A worker walks beside a slow electric cart and steers it with one hand at this housing.

- It closes on a flat plate of 95 x 75 mm, with M3 screws from behind at 41 and 31 mm either way from the middle. A foam seal, 1.5 mm thick, should be squeezed by a third.
- One short end faces up to the worker. It takes an emergency button (22 mm thread, 30 mm deep behind the panel, head 30 mm across), a thumb stick (16 mm thread, 24 deep, flange 20 across) and a charge gauge (12 mm, 17 deep).
- A trigger (16 mm, 20 deep) must lie under the fingers, on the lower long side.
- Inside there is a terminal strip on two M3 screws 40 mm apart, and a cable gland that stands 25 mm up from the plate.
- Load: a 300 N shove toward the plate.
- Rain. 60 a year, with no money for a mould.

Without a mould, and with bosses, collars and holes in two of its walls, I have the cup sintered from PA12 powder.

It is 52 mm deep with 3 mm walls. That lets the stick sit above the gland's height, with room for the nuts. Button and stick are 38 mm apart, which leaves 13 mm between the button's head and the stick's flange, so a thumb doesn't press the stop by chance.

The rim is 5 mm wide to press the foam, and the corners thicken into bosses for threaded inserts. A collar 7 mm across and 1 mm high round each screw meets the plate and sets the foam's squeeze. The shove goes through these four collars: 300 N / 104 mm2 = 2.9 MPa, little for nylon.

The corner bosses end 12 mm in, which frees the space behind the panel. Two more bosses under the far wall carry the terminal strip.

CAD program (CadQuery, mm):

```python
"""Control box. A cup, open toward the plate; its wide rim presses the foam seal. The rim is z = 0, and the plate's face lies at z = -1."""

import cadquery as cq

INLET_HOLE = 16.3
CUTOFF_HOLE = 22.3
PANEL_HOLE = 12.2
CONTROL_L, CONTROL_W, CONTROL_H, CONTROL_WALL, CONTROL_R = 95, 75, 52, 3, 3
CONTROL_BOSSES, BOSS_D, INSERT_D = [(a * 41, b * 31) for a in (-1, 1) for b in (-1, 1)], 10, 4
CONTROL_RIM, CORNER_BOSS, CORNER_BOSS_H = 5, 14, 12
CONTROL_SET = 1
COLLAR_D = 7
STOP_AT, STICK_AT, GAUGE_AT = (17, 30), (-21, 35), (-12, 13)  # on the end wall that faces up to the worker
RUN_AT = (8, 17)  # a trigger under the fingers, on the lower long wall
TERMINALS_AT = (-14, 17, 30)
TERMINALS_H = 12
TERMINAL_SCREW_PITCH = 40
TERMINAL_BOSSES = [(TERMINALS_AT[0] + way * TERMINAL_SCREW_PITCH / 2, TERMINALS_AT[1], TERMINALS_AT[2] + TERMINALS_H) for way in (-1, 1)]
ON = (True, True, False)


def control_room(wall, height):
    """The inside of the control box, between its corner bosses."""
    corners = (
        cq.Workplane("XY")
        .rarray(CONTROL_L, CONTROL_W, 2, 2)
        .rect(2 * CORNER_BOSS, 2 * CORNER_BOSS)
        .extrude(height)
        .edges("|Z")
        .fillet(CONTROL_R)
    )
    return cq.Workplane("XY").box(CONTROL_L - 2 * wall, CONTROL_W - 2 * wall, height, centered=ON).cut(corners)


def end_wall(v, z):
    return cq.Plane(origin=(CONTROL_L / 2, v, z), xDir=(0, 1, 0), normal=(1, 0, 0))


def long_wall(u, z):
    return cq.Plane(origin=(u, -CONTROL_W / 2, z), xDir=(1, 0, 0), normal=(0, -1, 0))


part = (
    cq.Workplane("XY")
    .box(CONTROL_L, CONTROL_W, CONTROL_H, centered=ON)
    .edges("|Z")
    .fillet(CONTROL_R)
    .faces(">Z")
    .edges()
    .fillet(2)
)
part = part.cut(control_room(CONTROL_RIM, CONTROL_WALL))
part = part.cut(control_room(CONTROL_WALL, CORNER_BOSS_H).translate((0, 0, CONTROL_WALL)))
part = part.cut(
    cq.Workplane("XY", origin=(0, 0, CORNER_BOSS_H))
    .box(CONTROL_L - 2 * CONTROL_WALL, CONTROL_W - 2 * CONTROL_WALL, CONTROL_H - CONTROL_WALL - CORNER_BOSS_H, centered=ON)
)

collars = cq.Workplane("XY", origin=(0, 0, -CONTROL_SET)).pushPoints(CONTROL_BOSSES)
part = part.union(collars.circle(COLLAR_D / 2).extrude(CONTROL_SET))
part = part.cut(collars.circle(INSERT_D / 2).extrude(9))

terminals = cq.Workplane("XY").pushPoints(TERMINAL_BOSSES)
part = part.union(terminals.circle(BOSS_D / 2).extrude(CONTROL_H - CONTROL_WALL - TERMINAL_BOSSES[0][2]))
part = part.cut(terminals.circle(INSERT_D / 2).extrude(7))

for wall, d in ((end_wall(*STOP_AT), CUTOFF_HOLE), (end_wall(*STICK_AT), INLET_HOLE), (end_wall(*GAUGE_AT), PANEL_HOLE), (long_wall(*RUN_AT), INLET_HOLE)):
    part = part.cut(cq.Workplane(wall).circle(d / 2).extrude(-CONTROL_WALL))

result = part
```
